A depth micrometer's knob drives its spindle through face teeth that slip at a set torque. This part is the knob's half of them. Distances are from the root plane of the mating teeth.

- Mating part: eight hardened teeth, 0.35 mm high, between 5 and 6.9 mm diameter. Ramps are 30° and rise clockwise, seen from this part, and the other flanks are upright.
- Slip torque 7.6 N mm in one direction; positive drive in the other, with up to 200 N mm from the fingers.
- Knob: 7.0 mm bore, open towards the teeth, ending at a shoulder 3.95 mm away. The part must never turn or slide in it.
- A fixed screw shank, 3.4 mm in diameter, passes through.
- A coil spring, 5 mm outside and 4.2 mm inside, presses on the back with up to 2.8 N.
- It lifts 0.35 mm at every click, with a film of oil.
- Quantity 3,000 a year.

The knob needs no hard steel, but its teeth do, so they get their own bush: 16MnCr5, turned, toothed by milling and case-hardened.

The body is 3.6 mm long. With 0.35 mm of tooth it fills the 3.95 mm up to the knob's shoulder, which sets its depth when it is pressed in. Eight teeth with 30° ramps match the mating ring.

The seat is 7.025 mm in diameter, 0.025 mm over the bore. The fingers' 200 N mm puts 200 / 3.5 = 57 N on it, so a light press is enough. A 20° lead, 0.6 mm long, starts it straight. Near the teeth the outside drops to 6.9 mm, clear of the bore.

The 3.6 mm hole runs free on the 3.4 mm shank, yet is smaller than the spring's 4.2 mm inside, so the whole coil has a face to press on. A recess 5 mm across and 0.3 mm deep lies inside the teeth, where the press punch can bear.

The model, in CadQuery:

```python
"""Ratchet bush, teeth up. Height 0 is the root plane of its own teeth; that of the mating teeth is at TOOTH_H."""

from math import radians, tan
import cadquery as cq

MOUTH_SLOPE = 20
KNOB_BORE = 7
KNOB_PLAY = 0.1
BOSS_D = KNOB_BORE - KNOB_PLAY
RECESS_D = 5
RECESS_DEPTH = 0.3
TEETH, TOOTH_H, TOOTH_ARC, RAMP = 8, 0.35, 13, 30  # arc: from upright flank to the ramp's middle
BUSH_L, BUSH_BORE, BUSH_LEAD, BUSH_TIGHT = 3.6, 3.6, 0.6, 0.025


def section(*points):
    """Half the section of a turned piece, from (diameter, height) points."""
    return cq.Workplane("XZ").polyline([(d / 2, z) for d, z in points]).close()


def ratchet_teeth(z):
    """A ring of face teeth whose ramps rise clockwise."""
    run = TOOTH_H / 2 / tan(radians(RAMP))
    ramp = (
        cq.Workplane("YZ")
        .polyline([(-BOSS_D / 2, z), (run, z), (-run, z + TOOTH_H), (-BOSS_D / 2, z + TOOTH_H)])
        .close()
        .extrude(BOSS_D)
        .rotate((0, 0, 0), (0, 0, 1), TOOTH_ARC)
    )
    tooth = (
        section((RECESS_D, z), (BOSS_D, z), (BOSS_D, z + TOOTH_H), (RECESS_D, z + TOOTH_H))
        .revolve(360 / TEETH, (0, 0), (0, 1))
        .intersect(ramp)
        .val()
    )
    return cq.Workplane("XY").polarArray(0, 0, 360, TEETH).eachpoint(lambda loc: tooth.moved(loc))


seat = KNOB_BORE + BUSH_TIGHT
bush = section(
    (BUSH_BORE, -BUSH_L), (seat - 2 * BUSH_LEAD * tan(radians(MOUTH_SLOPE)), -BUSH_L), (seat, BUSH_LEAD - BUSH_L), (seat, -BUSH_LEAD),
    (BOSS_D, -BUSH_LEAD / 2), (BOSS_D, 0), (RECESS_D, 0), (RECESS_D, -RECESS_DEPTH), (BUSH_BORE, -RECESS_DEPTH),
).revolve(360, (0, 0), (0, 1))

result = bush.union(ratchet_teeth(0))
```
